- The pressure tube of a jack's hydraulic ram: 500 bar at most, 1,500 a year.
- Datum: its lower end. A steel cap closes it for good there, with a 70 mm face and a spigot 54.8 mm across reaching 18 mm in.
- Piston for a 55 mm bore, 26 mm long: it starts on the spigot and travels 77 mm. Its polyurethane cup measures 56.2 mm when free and goes in from the top. The cup's upper edge never passes 106 mm.
- A gland with an M58 × 1.5 thread, 17 mm long, closes the top. Its plain nose starts 121 mm from the datum and stops the piston, with up to 119 kN.
- The space above the piston holds air that must get out.
- It swings between two plates 72 mm apart.

The plates allow little more than 70 mm outside, which leaves a 7.5 mm wall on a 55 mm bore. At 50 MPa the equivalent stress is √3 × 50 × 35² / (35² − 27.5²) = 226 MPa. Cold-drawn E355+SR tube yields at about 450 and still welds.

It is bored and threaded from thick tube, then honed for the cup. The lower end has a 6 mm bevel, so the weld to the cap can be turned flush and pass between the plates. Spigot, piston, stroke and gland add up to a length of 146 mm.

Below the thread the bore opens gently to 56.4 mm, so the cup is squeezed in without catching on a step. Behind the thread 6 mm of wall remains, which takes the piston's 119 kN at 99 MPa. A 2 mm hole 126 mm up, beyond the cup's reach at work, vents the air. On its way in, though, the cup must cross this hole, and the inner edge is sharp. In the 55 mm bore the cup is squeezed by 0.6 mm a side and the edge could cut it. So the hole sits in the 56.4 mm part, which the cup passes at its free 56.2 mm. The air gets there round the gland's nose: this is 54.9 mm across with a 1 mm chamfer, and leaves a gap of at least 0.28 mm all round.

The model, in FreeCAD:

```python
"""Barrel."""

import FreeCAD as App
import Part
from FreeCAD import Vector

BARREL_D = 70
BORE = 55
STROKE = 77
EYE_FLAT = 21
PISTON_L = 26
CAP_T = 30
CAP_SPIGOT = 18
GLAND_NOSE = 8
GLAND_THREAD = 17
GLAND_M = 58
BARREL_AT = EYE_FLAT + CAP_T
GLAND_AT = BARREL_AT + CAP_SPIGOT + PISTON_L + STROKE
BARREL_L = GLAND_AT + GLAND_NOSE + GLAND_THREAD - BARREL_AT

# vents the rod side, from the wide part of the bore, where the cup passes it unsqueezed
vent = Part.makeCylinder(
    2 / 2, 10, Vector(BARREL_D / 2 - 8, 0, GLAND_AT - BARREL_AT + 5), Vector(1, 0, 0)
)

top, core = BARREL_L - GLAND_THREAD - 1, GLAND_M / 2 - 0.8
wall = Part.makePolygon([
    Vector(BORE / 2, 0, 0),
    Vector(BARREL_D / 2 - 6, 0, 0),
    Vector(BARREL_D / 2, 0, 6),  # filled by the weld, which is turned flush to pass between the inner plates
    Vector(BARREL_D / 2, 0, BARREL_L),
    Vector(GLAND_M / 2, 0, BARREL_L),
    Vector(GLAND_M / 2, 0, top),
    Vector(core, 0, top),
    Vector(core, 0, top - 4),
    Vector(BORE / 2, 0, top - 7),
    Vector(BORE / 2, 0, 0),
])

barrel = Part.Face(wall).revolve(Vector(0, 0, 0), Vector(0, 0, 1), 360).cut(vent)

result = barrel
Part.show(result)
```
